- Lower deck plate of a robot arm's base. Datum: the turning axis, with z = 0 at the plate's underside.
- A servo hangs below, its 51 x 25 mm case centred at x = −12.7. Its flat lands touch z = 0; the rest of its face stands 1.5 mm higher.
- From the case's centre, corner lands start 18.9 mm along and 6.2 mm across. Middle lands span ±6.7 mm along, from 6.2 mm across.
- 2-56 screws enter the servo at x = 9.5 and −34.9, y = ±9.5.
- Five M3 posts stand at radius 46.8, 72° apart from x.
- At the same angles, 8 x 3 mm rollers on radial 3 x 8 mm pins sit at radius 38.5. A second plate closes over the pins.
- The turntable rolls on them at z = 6.7. One roller may carry 73 N.
- 500 a year.

Thickness comes first. The rollers' tops must lie at 6.7 mm and their radius is 4 mm, so their axes lie at 2.7 mm. I make that the plate's top face, so each plate holds half of every pin. Phenolic laminate is faced to 2.7 mm and routed, with the pin grooves uppermost.

The grooves are 1.5 mm deep and 3.05 mm wide, leaving 1.2 mm beneath. Their floors are flat, so a pin bears along a line: 8 − 3.4 mm, less two 0.5 mm chamfers, is 3.6 mm. At 73 N that is 20.3 N/mm. Steel on laminate of 7 GPa has an effective modulus of about 7400 MPa, so the contact pressure peaks at √(20.3 × 7400 / (π × 1.5)), or about 180 MPa. Phenolic laminate stands some 230 MPa flatwise, so the floors hold. Windows of 11.4 x 3.4 mm let the rollers turn through the plate.

The middle opening follows the servo's raised face with 0.2 mm to spare, so the plate bears only on the six lands. When the arm tips, the shaft pulls the servo up against these lands instead of hanging it on its screws.

The outline is an 86 mm disc with a lobe for each post.

The model, in build123d:

```python
"""Servo plate."""

import math
from build123d import *

INCH = 25.4
UNC2_CLEAR = 2.4
M3_CLEAR = 3.4
SERVO_L = 51
SERVO_W = 25
SERVO_H = 38.3
BOSS_PITCH = INCH  # the case's centre lies half of this from the output
SERVO_MID = BOSS_PITCH / 2
FIELD = SERVO_H / 2  # the raised middle of each broad face
SHEET = 1.5  # depth of the lands below the field
LAND = FIELD - SHEET
LAND_EDGE, LAND_MIDDLE, LAND_CORNER, LAND_ROUND = 6.2, 6.7, 18.9, 1.5
GRID = 0.75 * INCH / 2  # from the centre line to the inserts in the lands
INSERT_FAR = SERVO_MID + GRID
HORN_FACE = FIELD + 5
RING_R = 43
FOOT_T = 3
POSTS = 5
POST_R = 46.8
POST_L = 40
LOBE = (51.5, 9.5, 14.5)  # reach, width at the tip and at the root
TOE = (62, 9.5, 16.5)
TOES = 4
PLATE_ROUND = 1.6
DECK_PLAY = 0.2
ROLLER_R = 38.5
ROLLER_D = 8
ROLLER_PIN_D = 3
ROLLER_WINDOW, PIN_GROOVE = (11.4, 3.4), (10.6, 3.05)
SHIM_T = 0.2
DECK_Z = FOOT_T + POST_L
TABLE_Z = DECK_Z - LAND + SHIM_T + HORN_FACE
ROLLER_Z = TABLE_Z - ROLLER_D / 2
SERVO_PLATE_T = ROLLER_Z - DECK_Z  # faced to size, as it sets the rollers' height over the servo
SIDES = (-1, 1)


def corners(x, y, about=0):
    return [(about + i * x, j * y) for i in SIDES for j in SIDES]


DECK_SCREWS = corners(INSERT_FAR, GRID, -SERVO_MID)


def round_corners(sketch, radius, where=lambda v: True):
    """The sketch with those of its sharp corners rounded that 'where' picks."""
    face = sketch.face()
    def sharp(v):
        a, b = [e.tangent_at(0 if (e @ 0 - Vector(v)).length < 1e-4 else 1) for e in face.edges() if min((e @ t - Vector(v)).length for t in (0, 1)) < 1e-4]
        return abs(a.dot(b)) < 0.99
    return face.fillet_2d(radius, [v for v in face.outer_wire().vertices() if where(v) and sharp(v)])


def servo_lands(inset=0):
    """The six lands of a broad face, each running out past the case."""
    size = SERVO_W / 2
    with BuildSketch() as s:
        with Locations(*corners(LAND_CORNER + inset + size / 2, LAND_EDGE + inset + size / 2, SERVO_MID)):
            RectangleRounded(size, size, LAND_ROUND)
        with Locations(*[(SERVO_MID, j * (LAND_EDGE + inset + size / 2)) for j in SIDES]):
            RectangleRounded(2 * (LAND_MIDDLE - inset), size, LAND_ROUND)
    return s.sketch


def lobed_outline(toes=False):
    """A disc with a lobe for each post. Toes, for bench screws, are not used on this plate."""
    with BuildSketch() as s:
        Circle(RING_R)
        for (reach, tip, root), count, start in [(LOBE, POSTS, 0)] + [(TOE, TOES, 45)] * toes:
            foot = math.sqrt(RING_R**2 - root**2 / 4) - 0.5
            with PolarLocations(0, count, start):
                Polygon((foot, -root / 2), (reach, -tip / 2), (reach, tip / 2), (foot, root / 2), align=None)
    return round_corners(s.sketch, PLATE_ROUND)


def deck_plate(thick):
    """What the two top plates share: each holds half of every roller and its pin."""
    with BuildPart() as p:
        with BuildSketch():
            add(lobed_outline())
            with PolarLocations(POST_R, POSTS):
                Circle(M3_CLEAR / 2, mode=Mode.SUBTRACT)
            with PolarLocations(ROLLER_R, POSTS):
                SlotOverall(*ROLLER_WINDOW, rotation=90, mode=Mode.SUBTRACT)
        extrude(amount=thick)
        with BuildSketch(Plane.XY.offset(thick)):
            with PolarLocations(ROLLER_R, POSTS):
                SlotOverall(*PIN_GROOVE)
        extrude(amount=-ROLLER_PIN_D / 2, mode=Mode.SUBTRACT)
    return p.part


def field_opening():
    """Room for the raised field of the base servo, which lies toward -x."""
    with BuildSketch() as s:
        with Locations((SERVO_MID, 0)):
            Rectangle(SERVO_L + 2 * LAND_ROUND, SERVO_W + 2 * LAND_ROUND)
        add(servo_lands(DECK_PLAY), mode=Mode.SUBTRACT)
    return round_corners(s.sketch, LAND_ROUND - DECK_PLAY).rotate(Axis.Z, 180)


with BuildPart() as p:
    add(deck_plate(SERVO_PLATE_T))
    extrude(field_opening(), amount=SERVO_PLATE_T, dir=(0, 0, 1), mode=Mode.SUBTRACT)
    with Locations(*DECK_SCREWS):
        Hole(UNC2_CLEAR / 2)

result = p.part
```
